300 a year are needed of the cover behind a robot's shin, which sheds spray and takes knocks. From the knee axis, y backward and z up, it meets the front cover at y 4, where the half width is 43 mm at z -78, 38 at -175 and 24 at -321; M3 screws go forward through the shin at x 26, z -68.5 and x -26, z -130.5, where its back face is at y 28, and at x 0, z -226 and -250, where that face is at y 8. It must clear two 55 mm drives with their plugs, out to y 39.2 at z -96 and y 47.7 at z -165, the knee's barrel of radius 48.5 mm, the shin's two knee caps of radius 44.5 mm, which stand either side of the barrel from x 22.3 outward, and a 15 mm wide post on the foot that stands up to z -309.5 between y 22 and 32 and tilts with the ankle.

A large, knocked-about skin at 300 a year repays a simple aluminium mould, so this is PC-ABS, injection-moulded and painted. It draws straight backward: the side walls close in by 2 degrees a side, and the wall is 2 mm thick.

The back bulges to y 53 near z -141, which covers the drives and plugs, then narrows to the ankle. The top edge follows the knee's barrel with 1 mm of clearance, and beside it an arc 0.4 mm outside the knee caps' radius. The gap to the caps is wider, about 6 mm at the back and 2 to 3 mm at the sides, as they are cut open there for the shin's frame out to x 40 and bevelled further out. At the foot an arch about 26 to 28 mm wide, up to z -285, gives the foot's post its way.

A lip 2 mm long and 0.9 mm thick runs inside the front cover's edge and keeps the seam flush.

Four hollow towers, 8 mm across at the shin, bear on its back faces. The M3 heads sit deep inside them, so the screws clamp short lengths of plastic against metal and don't pull on the outer wall. Their wells widen outward by 0.6 degrees for release.

CAD program (CadQuery, mm):

```python
"""Shin cover back."""

import math
import cadquery as cq

ANKLE_BACK = 12  # the ankle lies behind the knee
WALL = 2  # covers
SEAM = 0.4  # between covers
DRAFT, SKIN_DRAFT = (math.tan(math.radians(a)) for a in (0.6, 1))  # of bosses and flat walls; of moulded skins
SHIN_PLANE = 3.5  # the shin's widest line
RUN = 1
# height, half width, front, back, fullness (behind and before the widest line, if they differ)
SHIN_ROWS = [(-321, 24, -7, 26, (5, 3.4)), (-310, 24.3, -8.5, 29, (5, 3.6)), (-298, 24.6, -12, 30, (5, 4)), (-285, 26.4, -22, 31, (5, 4)), (-270, 28.8, -34.5, 33, 4), (-240, 32, -40, 38, 4),
             (-205, 35.5, -46, 47, (3.9, 4.6)), (-175, 38, -50, 52.5, (3.8, 5)), (-141, 39.5, -53, 53, (3.8, 4.8)), (-110, 41.3, -54.5, 49.2, (4, 4.6)),
             (-78, 43, -54.5, 42.5, (4.4, 4.7)), (-62, 43.3, -54, 34.6, (5.5, 4.4)), (-46, 43.4, -53.4, 24, (6, 4.1)), (-16, 43.4, -53, 18, (6, 3.3))]
HEEL_WAY = [(15, -330), (13, -285, 10)]  # the arch in the back wall
KNEE_BARREL, KNEE_DRUM = (48.5, 21.5), 44.5  # radius, half width; radius
FAR = 1500


def section(z, half, front, back, *n):
    """The outline at height z. n: 2 an ellipse, 3 full, 6 nearly square; behind and before the widest line."""
    draft, edges = 2 * SKIN_DRAFT, []
    for high, power in zip((back - SHIN_PLANE, front - SHIN_PLANE), n):
        turns = [k * math.pi / 200 for k in range(201)]
        rise = [abs(math.sin(t)) ** (2 / power) if 0 < k < 200 else 0 for k, t in enumerate(turns)]
        fine = [((half - draft * abs(high) * r) * math.copysign(abs(math.cos(t)) ** (2 / power), math.cos(t)), SHIN_PLANE + high * r, z) for t, r in zip(turns, rise)]
        run = [0]
        for a, b in zip(fine, fine[1:]):
            run.append(run[-1] + math.dist(a, b))
        points = [fine[0]]
        for k in range(1, 12):
            s = run[-1] * k / 12
            i = sum(r <= s for r in run) - 1
            points.append(tuple(a + (b - a) * (s - run[i]) / (run[i + 1] - run[i]) for a, b in zip(fine[i], fine[i + 1])))
        points.append(fine[-1])
        ways = [cq.Vector(-draft * abs(high), way * high, 0).normalized() * (run[-1] / 12) for way in (1, -1)]
        edges.append(cq.Edge.makeSpline([cq.Vector(*p) for p in points], tangents=ways, parameters=list(range(13)), scale=False))
    return cq.Wire.assembleEdges(edges)


def stepped(table):
    """Rows at even steps, on curves that pass through the given ones and never overshoot them."""
    steps = [math.hypot(b[0] - a[0], max(abs(v - u) for u, v in zip(a[1:4], b[1:4]))) for a, b in zip(table, table[1:])]
    rates = [[(v - u) / h for u, v in zip(a, b)] for a, b, h in zip(table, table[1:], steps)]
    slopes = [rates[0], *([2 * p * q / (p + q) if p * q > 0 else 0 for p, q in zip(a, b)] for a, b in zip(rates, rates[1:])), rates[-1]]
    out, count = [], 2 * len(table)
    for i in range(count):
        s, k = i * sum(steps) / (count - 1), 0
        while k < len(steps) - 1 and s > steps[k]:
            s, k = s - steps[k], k + 1
        t, h = s / steps[k], steps[k]
        out.append([(1 + 2 * t) * (1 - t) ** 2 * a + t * (1 - t) ** 2 * h * p + t * t * (3 - 2 * t) * b + t * t * (t - 1) * h * q for a, b, p, q in zip(table[k], table[k + 1], slopes[k], slopes[k + 1])])
    return out


def shin_skin(wall=0.0):
    """The shin's smooth body. With wall: the room inside, which runs past the lower end."""
    rows = stepped([(*r[:4], *(r[4] if isinstance(r[4], tuple) else (r[4], r[4]))) for r in SHIN_ROWS])
    if wall:
        inner = []
        for k, r in enumerate(rows):
            a, b = rows[max(k - 1, 0)], rows[min(k + 1, len(rows) - 1)]
            side, fore, aft = (way * (b[i] - a[i]) / (b[0] - a[0]) for i, way in ((1, 1), (2, -1), (3, 1)))
            mean = (2 * side + fore + aft) / 4
            along = wall * mean / math.hypot(1, mean)  # on a steep flank the room's section lies further in along Z
            side, fore, aft = (wall * math.hypot(1, f) - along * f for f in (side, fore, aft))
            inner.append((r[0] + along, r[1] - side, r[2] + fore, r[3] - aft, *r[4:]))
        first, last = rows[0][0] - 1, rows[-1][0] - wall
        between = [r for r in inner[1:-1] if first + 0.02 < r[0] < last - 0.02]
        rows = [(first, *inner[0][1:]), *between, (last, *inner[-1][1:])]
    return cq.Workplane(obj=cq.Solid.makeLoft([section(*r) for r in rows]))


CAP_HEAD = 5.5  # ISO 4762, M3
SHIN_PLATE = (ANKLE_BACK - 8, ANKLE_BACK + 8, ANKLE_BACK + 16)  # front, back, back round the drives
SHIN_WEB = 4
SHIN_PAD = SHIN_PLATE[0] - 8.5  # front; on it the upper drive stands forward, so that its rod clears the lower crank
SHIN_SCREWS = ((26, -68.5, SHIN_PAD, SHIN_PLATE[2]), (-26, -130.5, SHIN_PLATE[0], SHIN_PLATE[2]),
               *((0, z, SHIN_PLATE[0], SHIN_PLATE[0] + SHIN_WEB) for z in (-226, -250)))  # x, z, front, back
CAP_LENGTHS = (8, 12, 20, 30, 35, 40)
SCREW_D, BITE = 3, 5.5
LIP, LIP_PLAY = 2, 0.2  # where two halves lap
SHIN_SPLIT = SHIN_PLATE[0]


def tower(x, z, back):
    """A boss that widens by the draft."""
    r = (CAP_HEAD + 2.5) / 2
    return cq.Workplane(obj=cq.Solid.makeCone(r, r + 130 * DRAFT, 130, cq.Vector(x, back, z), cq.Vector(0, 1, 0)))


def well(x, z, front, back):
    """Room for a screw and its head, from behind."""
    length = next(n for n in CAP_LENGTHS if n >= back - front + BITE + 2)
    seat, shank, head = front - BITE + length, SCREW_D / 2 + 0.2, CAP_HEAD / 2 + 0.25
    return (
        cq.Workplane("XY", origin=(x, 0, z))
        .polyline([(0, back), (shank, back), (shank, seat), (head, seat), (head + 120 * DRAFT, seat + 120), (0, seat + 120)])
        .close()
        .revolve(360, (0, 0, 0), (0, 1, 0))
    )


def heel_rim(deep):
    """The arch's outline, which narrows outward by the draft."""
    (x0, z0), (x1, z1, r) = HEEL_WAY
    d = deep * SKIN_DRAFT
    points = [(x0 - d, z0 - d), (x1 - d, z1 - d), (d - x1, z1 - d), (d - x0, z0 - d), (x0 - d, z0 - d)]
    return cq.Sketch().polygon(points).vertices(">Y").fillet(r).moved(cq.Location(cq.Vector(0, 0, -deep)))


# A body less its room, with the bosses of its screws standing in the room
room = shin_skin(WALL)
for x, z, front, back in SHIN_SCREWS:
    room = room.cut(tower(x, z, back))
shell = shin_skin().cut(room)

# Room for the knee and the cheeks of its hinge
shell = shell.cut(cq.Workplane("YZ").circle(KNEE_BARREL[0] + RUN).extrude(KNEE_BARREL[1] + 0.8, both=True))
shell = shell.cut(cq.Workplane("YZ").circle(KNEE_DRUM + SEAM).extrude(80, both=True))

heel_way = (
    cq.Workplane("XZ", origin=(0, SHIN_SPLIT, 0))
    .placeSketch(heel_rim(LIP + LIP_PLAY / 2), heel_rim(60))
    .loft(ruled=True)
)
shell = shell.cut(heel_way)

for screw in SHIN_SCREWS:
    shell = shell.cut(well(*screw))

# The back half's rim has a lip, which lies in a rebate of the front half's and keeps the seam flush
lip = shin_skin((WALL + LIP_PLAY) / 2).intersect(
    cq.Workplane("XY").box(2 * FAR, LIP + 1, 2 * FAR, centered=(True, False, True)).translate((0, SHIN_SPLIT - LIP, 0))
)
back_half = (
    cq.Workplane("XY")
    .box(2 * FAR, FAR, 2 * FAR, centered=(True, False, True))
    .translate((0, SHIN_SPLIT, 0))
    .union(lip)
)

result = shell.intersect(back_half)
```
